Background: the end panel of a baby crib is a ladder of upright slats between two rails. This part is the bottom rail, and spans between two posts.

Requirements, with heights from the axis of the end screws:
- The posts' facing edges are 570 mm apart.
- One 7 x 70 mm self-threading screw comes through each post, midway in the rail's thickness, and reaches 40 mm into the rail. It wants a 5 mm pilot.
- Four slats, 25 x 12 mm with fully rounded edges, stand in the rail at 118 mm pitch about its middle. Their lower ends are 2 mm above the axis, and they need 15 mm of glued entry.
- A 250 N push at the middle of one slat puts 125 N sideways on the rail.
- Indoor use, damp wiping, within a child's reach.
- 40,000 a year.

Fifteen millimetres of slat entry puts the top face 17 mm above the screws. The rail is beech, 20 mm thick and 46 mm high, so 30.5 mm of solid wood runs under the mortises. Taking that part alone, 125 N at mid-span gives 17.8 Nm over about 2000 mm³, or 9 MPa.

It is moulded as strip with 3 mm edges, sawn to 570 mm, mortised on the router, bored and painted white. The mortises have round ends, as a router cutter leaves them, and so match the slats' edges. They measure 25.2 x 12.2 mm and are 15.5 mm deep, which gives the glue 0.2 mm and leaves 3.9 mm cheeks.

The end pilots are 42 mm deep, 2 mm beyond the screws' tips, and stop 18 mm short of the nearest mortise. A single screw at each end would let the rail turn; the glued slats prevent it. Two 5 mm bores, 10 mm deep, are also drilled in one side face, and pass 5 mm under the floors of two mortises.

The rail has six mortises at 85 mm pitch, for six slats with 60 mm gaps throughout. This departs from the brief, as its four slats at 118 mm pitch can trap a child: they would stand 93 mm apart and 95.5 mm from the posts, where EN 716 allows 65 mm. The lead engineer is asked to put the new row into the brief, and the upper rail's designer to cut the same six mortises; each end panel takes two more slats.

The part in FreeCAD (millimetres):

```python
"""Lower end rail. The origin is at its middle, 6 mm below the end screws' axis; END_RAIL_Z and END_SCREW_Z are heights from the floor."""

import FreeCAD as App
import Part
from FreeCAD import Vector

OUTSIDE_W = 660
EDGE_R = 3
POST_W = 45
RAIL_T = 20
SLAT_W, SLAT_T = 25, 12
END_SLATS, END_PITCH = 6, 85  # leaves gaps of 60, where EN 716 allows 65
SLAT_ENTRY, GLUE_GAP, MORTISE_ROOM = 15, 0.2, 0.5
END_L = OUTSIDE_W - 2 * POST_W
END_RAIL_Z, END_RAIL_H, END_SCREW_Z = 323, 46, 352  # underside, height, screw
SPARE_D, SPARE_PITCH, SPARE_DEPTH = 5, 268, 10  # free bores on the inside of the lower end rail
CONFIRMAT_L = 70
PILOT_D = 5
PILOT_ROOM = 2
BORE_DEPTH = 15  # the end rails' screws sit this deep, under caps
END_PILOT = CONFIRMAT_L - POST_W + BORE_DEPTH + PILOT_ROOM


def strip(length, height):
    """Moulded rail stock along x."""
    box = Part.makeBox(length, RAIL_T, height, Vector(-length / 2, -RAIL_T / 2, -height / 2))
    edges = [e for e in box.Edges if abs(e.tangentAt(e.FirstParameter).x) > 0.9]
    return box.makeFillet(EDGE_R, edges)


def end_pilots(length, depth, z=0):
    """The confirmats' pilot holes in both ends of a rail, to be cut away."""
    pilot = Part.makeCylinder(PILOT_D / 2, depth, Vector(length / 2, 0, z), Vector(-1, 0, 0))
    return pilot.fuse(pilot.rotated(Vector(0, 0, 0), Vector(0, 0, 1), 180))


def slot(length, width, depth):
    """Round-ended pocket along x, going down from the origin."""
    r = width / 2
    s = length / 2 - r
    wire = Part.Wire([
        Part.LineSegment(Vector(-s, -r, 0), Vector(s, -r, 0)).toShape(),
        Part.Arc(Vector(s, -r, 0), Vector(s + r, 0, 0), Vector(s, r, 0)).toShape(),
        Part.LineSegment(Vector(s, r, 0), Vector(-s, r, 0)).toShape(),
        Part.Arc(Vector(-s, r, 0), Vector(-s - r, 0, 0), Vector(-s, -r, 0)).toShape(),
    ])
    return Part.Face(wire).extrude(Vector(0, 0, -depth))


rail = strip(END_L, END_RAIL_H)

# The row of round-ended pockets for the slats
pocket = slot(SLAT_W + GLUE_GAP, SLAT_T + GLUE_GAP, SLAT_ENTRY + MORTISE_ROOM)
for i in range(END_SLATS):
    x = (i - (END_SLATS - 1) / 2) * END_PITCH
    rail = rail.cut(pocket.translated(Vector(x, 0, END_RAIL_H / 2)))

rail = rail.cut(end_pilots(END_L, END_PILOT, END_SCREW_Z - END_RAIL_Z - END_RAIL_H / 2))

# Spare bores
for x in (-SPARE_PITCH / 2, SPARE_PITCH / 2):
    rail = rail.cut(Part.makeCylinder(SPARE_D / 2, SPARE_DEPTH, Vector(x, -RAIL_T / 2, 0), Vector(0, 1, 0)))

result = rail
Part.show(result)
```
